Design the rod that carries the seat of a hydraulic salon chair and slides 140 mm through a 25.05 mm bush, an O-ring and a wiper, with oil below and wet hair clippings above. Measured from its foot, which rests on the piston's shoulder, an M12 stud enters 18 mm from below, the flat floor of the seat's 25.05 mm socket rests on the rod at 304 mm, and a pressed 6 mm pin, lying from side to side, stands out of one flank at 251.6 mm to turn it with the seat. It takes 1,800 N downward, 272 N m of fore-and-aft bending, and a brake pad that clamps its flank with about 9 kN; bush, seal and wiper are slid on over its top before the pin goes in, and the yearly need is 600.

Seal, bush and brake pad all run on the same surface, so it has to be hard, smooth and straight. Shafting sold hardened, ground and hard chromed at 25 mm gives that without any grinding here, provided that I keep one diameter from end to end. The work left is cutting to 304 mm, drilling and tapping.

Bending decides whether 25 mm is enough: 272 N m over 1,534 mm³ is 177 MPa. The pin's hole runs from side to side, near the neutral axis for fore-and-aft bending, and costs only about 2% of the stiffness.

The foot is tapped M12 to 21 mm, 3 mm deeper than the stud, so the piston's shoulder seats before the thread runs out.

Everything that slides on passes the top edge and then the pin's hole. The top has a 1.5 mm chamfer, and both mouths of the hole are countersunk to 7.5 mm, so that neither cuts the seal.

The model, in CadQuery:

```python
"""Ram."""

from math import radians, tan
import cadquery as cq

BASE_T = 10
PAD_T = 2
RAM_D = 25
RAISED = 62
RAM_LEAD = 1.5
PIN_SINK = 7.5
CYLINDER_Z = 20
PISTON_L = 18
STUD_D = 12
STUD_L = 18
PIN_D = 6
SEAT_Z = 407
SOCKET_Z = (-46, 14)
SOCKET_FLOOR = 5
NOTCH = 6
NOTCH_W = 6.8
POINT = tan(radians(31))  # depth of a drill's point over its radius
BLOCK_Z = PAD_T + BASE_T
PISTON_Z = BLOCK_Z + CYLINDER_Z + RAISED
RAM_L = SEAT_Z + SOCKET_Z[1] - SOCKET_FLOOR - PISTON_Z - PISTON_L
CROSS_PIN_Z = SEAT_Z + SOCKET_Z[0] + NOTCH - NOTCH_W / 2
CROSS_PIN_UP = CROSS_PIN_Z - PISTON_Z - PISTON_L


def turned(outline):
    return cq.Workplane("XZ").polyline(outline).close().revolve(360, (0, 0), (0, 1))


def drilled(d, depth):
    """The room of a blind hole that runs down from the origin and ends in the drill's point."""
    return turned([(0, 0), (0, -depth - d / 2 * POINT), (d / 2, -depth), (d / 2, 0)])


def tapped(d, pitch, depth):
    thread = turned([(0, 0), (0, -depth), (d / 2, -depth), (d / 2, 0)])
    return drilled(round(d - pitch + 0.01, 1), depth + 3 * pitch).union(thread)


ram = (
    cq.Workplane("XY")
    .circle(RAM_D / 2)
    .extrude(RAM_L)
    .faces(">Z")
    .edges()
    .chamfer(RAM_LEAD)
    .cut(tapped(STUD_D, 1.75, STUD_L + 3).rotate((0, 0, 0), (1, 0, 0), 180))
)
for plane, side in (("ZY", -1), ("YZ", 1)):
    ram = ram.copyWorkplane(
        cq.Workplane(plane, origin=(side * RAM_D / 2, 0, CROSS_PIN_UP))
    ).cskHole(PIN_D, PIN_SINK, 90, depth=RAM_D)

result = ram
```
